Under a drone's hub hangs a platform that holds the battery, with the camera load on it too.

Datum: the platform's centre, x along the skids.
- Four 5 mm posts, tapped M2.5, meet its top face on a grid of 116 (x) by 90 mm (y).
- Battery packs: up to 100 mm along x, 65 mm wide, 50 mm high, held by 20 mm straps running across.
- The leg tubes pass at x = 0, with their inner sides 66 mm from the centre.
- Load: 1.5 kg, spread along x; 44 N in a 3 g landing.
- It must not conduct if a pack's wrapping is damaged.
- Wet grass, dust, daily strapping and unstrapping.
- 300 a year; every gram counts.

Phenolic laminate insulates a damaged pack, and a flat 1.5 mm sheet can be routed complete in one set-up. The outline is 130 × 106 mm, which leaves at least 7 mm from each post hole's centre to the edge and stays clear of the legs.

Strap slots are 22 × 3 mm. The inner pairs leave 75 mm between them, so a 65 mm pack fits with the strap close to its sides; a second row lies 7 mm further out. Triangular windows and three central slots save mass.

The narrowest loaded section keeps about 42 mm of width. At 44 N the moment is 44 × 116 / 8 = 638 N mm, which gives about 40 MPa. The sheet will sag visibly under a soft pack, so that needs a test. Further 2.7 and 4 mm holes are provided.

The part in CadQuery (millimetres):

```python
"""Battery tray."""

import cadquery as cq

SHEET = 1.5
CLEAR = {2: 2.2, 2.5: 2.7, 3: 3.2}
SCREW = 2.5
ROUTED_R = 1.5
TRAY_L, TRAY_W, TRAY_CORNER_R = 130, 106, 2
TRAY_NOTCH_L, TRAY_NOTCH_DEPTH = 24, 6
TRAY_POST_GRID = (116, 90)
STRAP_SLOT_L, STRAP_SLOT_W = 22, 3  # 20 mm battery straps
STRAP_SLOTS = [(x, side * y) for x, y in ((-32, 46), (-32, 39), (0, 41), (32, 39), (32, 46)) for side in (-1, 1)]
TRAY_WINDOWS = [[(5, 8), (43, 8), (5, 33)], [(19, 32), (51, 11), (51, 32)]]
TRAY_VENT_L, TRAY_VENT_W, TRAY_VENTS = 14, 6, [(-34, 0), (0, 0), (34, 0)]
TRAY_HOLE_D, TRAY_HOLE_GRID = 4, (110, 0)
TRAY_TIE_GRID = (112, 56)


def routed_window(points, radius=ROUTED_R):
    return cq.Workplane("XY").polyline(points).close().extrude(SHEET).edges("|Z").fillet(radius)


def four_ways(body):
    return body.mirror("XZ", union=True).mirror("YZ", union=True)


tray = (
    cq.Workplane("XY")
    .box(TRAY_L, TRAY_W, SHEET, centered=(True, True, False))
    .faces(">Z")
    .workplane(origin=(0, 0, 0))
    .pushPoints([(0, -TRAY_W / 2), (0, TRAY_W / 2)])
    .rect(TRAY_NOTCH_L, 2 * TRAY_NOTCH_DEPTH)
    .cutThruAll()
    .edges("|Z")
    .fillet(TRAY_CORNER_R)
)

for points in TRAY_WINDOWS:
    tray = tray.cut(four_ways(routed_window(points, 2 * ROUTED_R)))

tray = (
    tray.faces(">Z")
    .workplane(origin=(0, 0, 0))
    .pushPoints(STRAP_SLOTS)
    .slot2D(STRAP_SLOT_L, STRAP_SLOT_W)
    .cutThruAll()
    .pushPoints(TRAY_VENTS)
    .slot2D(TRAY_VENT_L, TRAY_VENT_W)
    .cutThruAll()
    .pushPoints([(side * TRAY_HOLE_GRID[0] / 2, 0) for side in (-1, 1)])
    .hole(TRAY_HOLE_D)
)
for grid in (TRAY_POST_GRID, TRAY_TIE_GRID):
    tray = tray.faces(">Z").workplane(origin=(0, 0, 0)).rarray(*grid, 2, 2).hole(CLEAR[SCREW])

result = tray
```
